- Moving iron of a normally closed solenoid gas valve. It hangs on two flat springs and must touch nothing while it controls.
- Datum: its lower face, where it clamps the upper spring's hub, z up, mm.
- Below: the tip holder's 3.95 spigot enters 0.7, then its M3 thread reaches z 5.7. The hub is backed by a spacer 7 across.
- Spring arms lie just under z 0, out to radius 8.55.
- Sleeve: room 17.4 across up to a ceiling at z 2.5, then a 10 bore with its edge chamfered to 10.6.
- Pole face at z 20.8, 9.95 across. Travel must end at 0.3, before the pole is reached.
- Flux enters from the side between z 4.4 and 10.4.
- Closing spring: 4 outside, seated between z 13.6 and the pole; 1.8 N.
- Silicon tetrachloride and vacuum; no trapped gas. 3,000 a year.

It must carry flux and live in the gas, so it is turned from annealed magnetic stainless 430 and electropolished.

The body is 9.2 mm across in the 10 mm bore, which leaves 0.4 mm all round. More would weaken the pull, and less would risk rubbing. At 20 mm long it stops 0.8 mm below the pole.

A 13 mm collar, its top at z 2.2, meets the sleeve's ceiling after 0.3 mm. That leaves 0.5 mm to the pole, so the plunger can't stick to it. A boss 7 mm across and 1 mm high lifts the collar clear of the spring arms and clamps the hub.

The closing spring sits in a 4.2 mm pocket, 6.4 mm deep. The 2.5 mm hole below it would be a dead end once the tip holder is in, so a 2 mm cross hole at z 10.5 vents it. The same hole takes a pin to hold the plunger while the holder is tightened.

The model, in OpenSCAD:

```openscad
// Plunger.

$fn = 96;

M3 = [3, 0.5, 2.5];
EDGE = 0.2;  // edge break
SCREW_TAP = 7;
HOLDER_AF = 7;
HUB_BORE = 4;
SPIGOT_SEAT = 1.2;
PLUNGER_D = 9.2;
PLUNGER_L = 20;
BOSS_L = 1;
COLLAR_D = 13;
COLLAR_L = 1.2;
VENT_D = 2;
VENT_Z = 10.5;
POCKET_D = 4.2;
PLUNGER_POCKET = 6.4;

eps = 0.01;

PLUNGER_FOOT = [
    [HOLDER_AF / 2, 0],
    [HOLDER_AF / 2, BOSS_L],
    [COLLAR_D / 2, BOSS_L]
];
PLUNGER_TOP = [
    [COLLAR_D / 2, BOSS_L + COLLAR_L],
    [PLUNGER_D / 2, BOSS_L + COLLAR_L],
    [PLUNGER_D / 2, PLUNGER_L - EDGE],
    [PLUNGER_D / 2 - EDGE, PLUNGER_L]
];

module plunger() {
    difference() {
        rotate_extrude()
            polygon(concat([[0, 0]], PLUNGER_FOOT, PLUNGER_TOP, [[0, PLUNGER_L]]));

        // spring seat; the hole vents it
        translate([0, 0, PLUNGER_L - PLUNGER_POCKET])
            cylinder(d = POCKET_D, h = PLUNGER_POCKET + eps);
        translate([0, 0, -eps])
            cylinder(d = M3[2], h = PLUNGER_L + 2 * eps);

        translate([0, 0, -eps]) {
            cylinder(d = HUB_BORE, h = SPIGOT_SEAT + eps);
            cylinder(d = M3[0], h = SCREW_TAP + eps);
        }

        // vent and tommy hole
        translate([0, 0, VENT_Z])
            rotate([90, 0, 0])
                cylinder(d = VENT_D, h = COLLAR_D, center = true);
    }
}

plunger();
```
